- Covers a running belt on the left flank of a welding robot's wrist frame.
- Datum: the frame's rim face, at its rear end and at the height of the forearm's axis. x forwards, z up, y outwards.
- Rim outline: upper arc through (0, 108), (222, 95), (432, 36); lower arc through (407, −64), (212, −23), (0, −12). Corner radii: 34 rear top, 46 at both front corners, 12 rear bottom.
- Frame threads: nine M4, 10 deep, 6 mm inside the outline. Four along the top at x = 54, 158, 256, 352; three below at 100, 204, 306; one at the rear end at z = 56, one at the front end at z = −18.
- Pulleys: 42 mm across, at (129, 56) and (362, 0). They and their shafts reach y = 14.
- Hot spatter, knocks against workpieces, IP54.
- 300 a year; patterns are affordable, dies are not.

Spatter and knocks rule out a thin plastic shell, and 300 a year doesn't pay for a die. The cover is therefore sand cast in A356, then faced and drilled on the mill.

The wall is 4 mm. The outside is crowned from 22 mm at the ends to 27 in the middle, with a 9 mm edge radius, so it slides off a workpiece. Inside, that leaves about 6 mm over the front pulley and 8 over the rear one. The flanks lean 4°, which lets the pattern draw.

Nine solid bosses stand inside the rim. Each screw head sits in a well, 8 mm above the rim face, so an M4 × 16 reaches 8 mm into the frame. The wells run out through the cover's edge. They draw with the pattern. With z up, the three below shed spatter, but the four along the top open upwards and catch it round the screw heads: brush them out before unscrewing the cover.

The joint face is milled flat for sealant.

The part in CadQuery (millimetres):

```python
"""Left cover. The axes point as in the brief, whose datum lies here at x = 608, y = 86, z = 0."""

import math
import cadquery as cq

CLEAR = {3: 3.4, 4: 4.5, 5: 5.5, 6: 6.6, 8: 9, 10: 11}
BEAM_BACK, BEAM_TOP, BEAM_BOTTOM = 608, ((608, 108), (830, 95), (1040, 36)), ((1015, -64), (820, -23), (608, -12))
BEAM_CORNERS = (34, 46, 46, 12)
BEAM_Y = 86
COVER_CROWN, COVER_WALL, COVER_EDGE, COVER_SEAT = ((595, 107), (820, 113), (1045, 107)), 4, 9, 94
COVER_SCREWS = (662, 766, 864, 960), (708, 812, 914), (56, -18)  # x along the top and the bottom, z at the two ends
BOTH = (1, -1)


def upward(wire):
    """The face inside a wire, as the top of a plate below it."""
    plate = cq.Solid.extrudeLinear(cq.Face.makeFromWires(wire), cq.Vector(0, 0, -1))
    return max(plate.Faces(), key=lambda f: f.Center().z)


def spaced(outline, count):
    """Points evenly spaced along a closed outline, from its highest corner."""
    edges, step = outline.Edges(), outline.Length() / count
    corner = max((v.Center() for v in outline.Vertices()), key=lambda p: p.y)
    points, done = [], 0.0
    while edges:
        gaps = [[(e.positionAt(t) - corner).Length for t in (0, 1)] for e in edges]
        k = min(range(len(edges)), key=lambda i: min(gaps[i]))
        edge, backward = edges.pop(k), gaps[k][0] > gaps[k][1]
        length = edge.Length()
        while len(points) * step < done + length:
            t = (len(points) * step - done) / length
            points.append(edge.positionAt(1 - t if backward else t))
        done += length
        corner = edge.positionAt(0 if backward else 1)
    return points


def beam_profile(inset=0.0):
    """The arched outline of the fork's beams and their covers."""
    top = [cq.Vector(*p) for p in BEAM_TOP]
    bottom = [cq.Vector(*p) for p in BEAM_BOTTOM]
    face = upward(cq.Wire.assembleEdges([
        cq.Edge.makeThreePointArc(*top),
        cq.Edge.makeLine(top[2], bottom[0]),
        cq.Edge.makeThreePointArc(*bottom),
        cq.Edge.makeLine(bottom[2], top[0]),
    ]))
    for corner, r in zip((top[0], top[2], bottom[0], bottom[2]), BEAM_CORNERS):
        face = face.fillet2D(r, [min(face.Vertices(), key=lambda p: math.dist((p.X, p.Y), (corner.x, corner.y)))])
    if inset:
        face = upward(face.outerWire().offset2D(-inset)[0])
    return face.outerWire()


def cover_points():
    """The nine cover screws, 6 inside the outline, each with the way out to the rim."""
    along, points = spaced(beam_profile(6), 2000), []
    middle = lambda p: 48 - (p.x - BEAM_BACK) / 9
    for xs, s in zip(COVER_SCREWS[:2], BOTH):
        points += [min((p for p in along if s * (p.y - middle(p)) > 0), key=lambda p: abs(p.x - x)) for x in xs]
    points += [min((p for p in along if s * (820 - p.x) > 150), key=lambda p: abs(p.y - z)) for z, s in zip(COVER_SCREWS[2], BOTH)]
    rim = spaced(beam_profile(), 1000)
    return [(round(p.x, 1), round(p.y, 1), (min(rim, key=lambda q: (q - p).Length) - p).normalized()) for p in points]


def cover_dome(inset):
    crown = [(x, y - inset) for x, y in COVER_CROWN]
    under_crown = (
        cq.Workplane("XY", origin=(0, 0, -300))
        .moveTo(*crown[0])
        .threePointArc(crown[1], crown[2])
        .lineTo(crown[2][0], BEAM_Y - 3)
        .lineTo(crown[0][0], BEAM_Y - 3)
        .close()
        .extrude(600)
    )
    return (
        cq.Workplane("XY")
        .add(beam_profile(inset))
        .toPending()
        .extrude(-(116 - (BEAM_Y - 2)), taper=4)
        .rotate((0, 0, 0), (1, 0, 0), 90)
        .translate((0, BEAM_Y - 2, 0))
        .intersect(under_crown)
        .edges()
        .filter(lambda e: e.BoundingBox().ymin > BEAM_Y + 5)
        .fillet(COVER_EDGE - inset)
    )


points = cover_points()
screws = [(x, z) for x, z, _ in points]

casting = cover_dome(0)
for x, z, out in points:
    casting = casting.cut(
        cq.Workplane("XZ", origin=(x + 6 * out.x, 116, z + 6 * out.y))
        .slot2D(22, 10, math.degrees(math.atan2(out.y, out.x)))
        .extrude(116 - COVER_SEAT, taper=2)
    )

bosses = (
    cq.Workplane("XZ", origin=(0, 116, 0))
    .pushPoints(screws)
    .circle(9.5)
    .extrude(116 - (BEAM_Y - 3), taper=2)
)
room = cover_dome(COVER_WALL).cut(bosses)

milled = cq.Workplane("XY").box(435, 2, 180, centered=False).translate((600, BEAM_Y - 2, -65))
holes = (
    cq.Workplane("XZ", origin=(0, BEAM_Y, 0))
    .pushPoints(screws)
    .circle(CLEAR[4] / 2)
    .extrude(-(COVER_SEAT - BEAM_Y + 1))
)

result = casting.cut(room).cut(milled).cut(holes)
```
